- Keeps a folding drone arm on its post while the arm swings through up to 110° by hand.
- Datum: the post's axis, z 0 at its top, in mm.
- Post: Ø6.3, with a flat at y +1.5. A peg Ø1.8 stands 1.4 high at y −1.9. Pilots for two 1.4 x 5 screws lie at x ±1.6.
- Arm: an ABS ring with a bore of Ø6.5 and a recess of Ø8.6 in its top. The recess floor lies at z −0.2, the ring's top at z 1.7. The arm slides against this part.
- Two leads of 0.7, side by side, come up past the flat at about y 2.2 and must not be pinched.
- The propeller's lift pries the ring up with about 1.5 N; a fall gives much more.
- 400,000 a year, put in by hand.

With 400,000 to place by hand, I want a piece that can't go in wrong. So it is a flat disc with two equal slots, opposite each other. One takes the peg and the other the leads, whichever way round or face up it lands.

It is moulded in acetal, which slides on the ABS ring without grease. At Ø8.3 it clears the recess by 0.15 mm all round and overlaps the ledge by 0.9 mm, except at the slots. At 1.6 mm thick it ends just below the ring's top.

The slots are 1.9 mm wide: 0.05 mm to each side of the peg, and enough for two leads that need 1.4 mm. They run out through the rim. The screw holes are Ø1.5, with about 0.8 mm left between hole and slot. Since the disc rests on the post and not on the ring, tight screws don't clamp the arm; its 0.2 mm of play remains.

The part in FreeCAD (millimetres):

```python
"""Retainer. A disc that fits either way round and either face up: one slot takes the journal's key, the other the leads."""

import math
import FreeCAD as App
import Part
from FreeCAD import Vector

SMALL_SCREW = 1.4
RETAINER_R = 4.15
RETAINER_T = 1.6
RETAINER_SCREW = 1.6
LEAD_WAY = 1.9
KEY_AT = 1.9

w = LEAD_WAY / 2
rim_y = math.sqrt(RETAINER_R**2 - w**2)  # where the slot walls meet the rim

outline = Part.Wire([
    Part.Arc(Vector(w, -rim_y, 0), Vector(RETAINER_R, 0, 0), Vector(w, rim_y, 0)).toShape(),
    Part.LineSegment(Vector(w, rim_y, 0), Vector(w, KEY_AT, 0)).toShape(),
    Part.Arc(Vector(w, KEY_AT, 0), Vector(0, KEY_AT - w, 0), Vector(-w, KEY_AT, 0)).toShape(),
    Part.LineSegment(Vector(-w, KEY_AT, 0), Vector(-w, rim_y, 0)).toShape(),
    Part.Arc(Vector(-w, rim_y, 0), Vector(-RETAINER_R, 0, 0), Vector(-w, -rim_y, 0)).toShape(),
    Part.LineSegment(Vector(-w, -rim_y, 0), Vector(-w, -KEY_AT, 0)).toShape(),
    Part.Arc(Vector(-w, -KEY_AT, 0), Vector(0, -KEY_AT + w, 0), Vector(w, -KEY_AT, 0)).toShape(),
    Part.LineSegment(Vector(w, -KEY_AT, 0), Vector(w, -rim_y, 0)).toShape(),
])
disc = Part.Face(outline).extrude(Vector(0, 0, RETAINER_T))

for x in (-RETAINER_SCREW, RETAINER_SCREW):
    disc = disc.cut(Part.makeCylinder(SMALL_SCREW / 2 + 0.05, RETAINER_T + 2, Vector(x, 0, -1)))

result = disc
Part.show(result)
```
